A column clip needs its moving half: a jaw that a finger swings open by 86° and a spring shuts. Take the hinge axis as origin, with x along the flat seat on which the jaw closes. The pin is 2.5 mm thick and 20 mm long, knurled at one end, and must turn with the jaw. It runs in two fixed lugs of 4 mm radius that span 15.5 mm in height, with a coil 10.3 mm across between them. The lugs' noses stop the jaw when it meets them 5.3 mm from the axis. The spring's free leg presses on the jaw's outside, at 33° to the seat, with up to 0.24 N m. A fixed tooth, 15.2 mm high, stands 5.9 mm above the seat from x 23 to 28.6, and the shut jaw must cover it. Columns of 3.2 to 25.4 mm sit at x 15, in a hollow of the seat 1.45 mm deep and of 15 mm radius. The same jaw has to serve left and right clips; 6,000 a year.

With 6,000 a year and one shape for both hands, the jaw is injection moulded in acetal, which is tough and resists common solvents. It is symmetrical about mid-height, so turning it over makes a left clip.

The jaw is a hollow shell 20 mm high with 2 mm cheeks above and below. A notch between the cheeks takes lugs and coil. Its wall, 5.3 mm from the axis, meets the lugs at 86°. The back is flat at 33° to the seat and gives the spring's leg a straight bearing. The pin's knurl bites into one cheek's 2.5 mm hole.

The cheeks' edges are hollowed to 15 mm radius where they meet the column. With the hollow in the seat, that leaves a 3.0 mm gap, so even a 3.2 mm column is clamped. Flared mouths above and below lead the column in.

The free end widens to a notched finger lip about 33 mm from the pin, where full opening takes 0.24 N m / 0.033 m = 7 N.

The part in build123d (millimetres):

```python
"""Clip jaw."""

import math
from functools import cache
from build123d import *

DOWN = (Align.CENTER, Align.CENTER, Align.MAX)
DRAFT = 1
CLIP_H = 20
KNUCKLE_R = 5
CHEEK_T = 2
NOTCH_X = 5.3
PIN_D = 2.5
JAW_FACE, JAW_LIP, JAW_ROOT = 33, (25, 21), (31, 0)
GRIP_X, GRIP_R, GRIP_W, GRIP_MOUTH = 15, 15, 2.9, 1.3  # the gap that takes columns of 3.2 to 25.4; a heavy one hangs by its end nut
TOOTH = [(22.9, -1), (26.9, 5.9), (28.6, 4.9), (25.4, -1)]  # inside the shut jaw; it keeps a thick column from sliding out
CLIP_ROUND, ROOT_ROUND = 1, 0.6  # the jaw's inside corners; the edge of its end wall over the tooth


def polar(r, angle):
    return r * math.cos(math.radians(angle)), r * math.sin(math.radians(angle))


def outline(points, plane=Plane.XY):
    return plane * Face(Wire.make_polygon([(*p, 0) for p in points]))


def section(outside, inside=None):
    """Half the section of a turned piece, to revolve about z."""
    inside = inside or [(0, outside[0][1]), (0, outside[-1][1])]
    return outline(outside + inside[::-1], Plane.XZ)


@cache
def grip_gap():
    """Half of this lens lies in the seat and half in the jaw; its mouths lead a column in."""
    h, centre = CLIP_H / 2, GRIP_R - GRIP_W / 2
    flank = [(GRIP_R + grow, z) for z, grow in ((-h - 0.2, GRIP_MOUTH), (1.3 - h, 0.12), (0, 0), (h - 1.3, 0.12), (h + 0.2, GRIP_MOUTH))]
    with BuildPart() as part:
        for y, mode in ((centre, Mode.ADD), (-centre, Mode.INTERSECT)):
            revolve(Pos(GRIP_X, y) * section(flank), Axis((GRIP_X, y, 0), (0, 0, 1)), mode=mode)
    return part.part


def jaw_taper(half, lean):
    """Limits the jaw's height, with draft toward its face."""
    fall = 30 * math.tan(math.radians(lean))
    with BuildPart() as part:
        extrude(outline([(0, -half), (30, fall - half), (30, half - fall), (0, half), (-30, half - fall), (-30, fall - half)], Plane.YZ), 40, both=True)
    return part.part


@cache
def jaw_room():
    root, over = JAW_ROOT[0], TOOTH[1][1] + 0.5
    with BuildPart() as part:
        with BuildSketch() as plan:
            Polygon((NOTCH_X + 1.8, 0), (root + 0.5, 0), (root - 1.3, over), (root - 3.9, over), (JAW_LIP[0] - 1.4, JAW_LIP[1] - 2.6), (12, 11.6), (NOTCH_X + 2, 7.9), align=None)
            fillet(plan.vertices().filter_by_position(Axis.Y, over + 1, JAW_LIP[1]), 1.2 * CLIP_ROUND)
            fillet(plan.vertices().sort_by_distance((root - 3.9, over))[0], ROOT_ROUND)
        extrude(amount=CLIP_H, both=True)
        add(jaw_taper(CLIP_H / 2 - CHEEK_T, 0.7), mode=Mode.INTERSECT)
        fillet([edge for edge in part.edges() if abs(edge.center().Z) > 1 and edge.center().Y > 0.1 and edge.center().X < root - 1.3], CLIP_ROUND)
    return part.part


heel = Vector(*polar(KNUCKLE_R, JAW_FACE + 90))
cheek = heel + Vector(*polar(17, JAW_FACE))
lip, root = Vector(*JAW_LIP), Vector(*JAW_ROOT)
up = (lip - root).normalized()
end = Plane(origin=lip, x_dir=up, z_dir=(up.Y, -up.X, 0))
with BuildPart() as flare:  # the finger lip
    with Locations(end), Locations((-8, 0, 0)):
        Cone(6.2, 12, 13, align=DOWN)
    extrude(outline([tuple(p)[:2] for p in (lip - up, lip + up * 6, cheek + up * 6, cheek - up)]), CLIP_H, both=True, mode=Mode.INTERSECT)
with BuildPart() as part:
    with BuildSketch():
        with BuildLine():
            Polyline(cheek, heel, (0, 0), root, lip)
            TangentArc(cheek, lip, tangent=cheek - heel)
        make_face()
        Circle(KNUCKLE_R)
    extrude(amount=CLIP_H, both=True)
    add(flare.part)
    add(jaw_taper(CLIP_H / 2, 0.7), mode=Mode.INTERSECT)
    add(jaw_room(), mode=Mode.SUBTRACT)
    add(grip_gap(), mode=Mode.SUBTRACT)
    with BuildPart(mode=Mode.SUBTRACT) as notch:  # room for the lugs and the spring
        lean = 12 * math.tan(math.radians(DRAFT))
        extrude(outline([(-7, -7), (NOTCH_X + 1, -7), (NOTCH_X + 1, 0), (NOTCH_X, 0), (NOTCH_X + lean, 12), (-7, 12)]), CLIP_H / 2 - CHEEK_T, both=True)
        fillet(notch.edges().filter_by_position(Axis.X, NOTCH_X, NOTCH_X + lean).filter_by_position(Axis.Y, 1, 11), CLIP_ROUND)
    with BuildSketch(Plane(origin=lip + Vector(0, 6, 0), x_dir=(1, 0, 0), z_dir=(0, -1, 0))):  # grip notches
        with Locations((0.1, 0)), GridLocations(1, 4, 1, 4):
            Rectangle(1.6, 2.4)
    extrude(amount=7.2, mode=Mode.SUBTRACT)
    Cylinder(PIN_D / 2, CLIP_H + 1, mode=Mode.SUBTRACT)

result = part.part
```
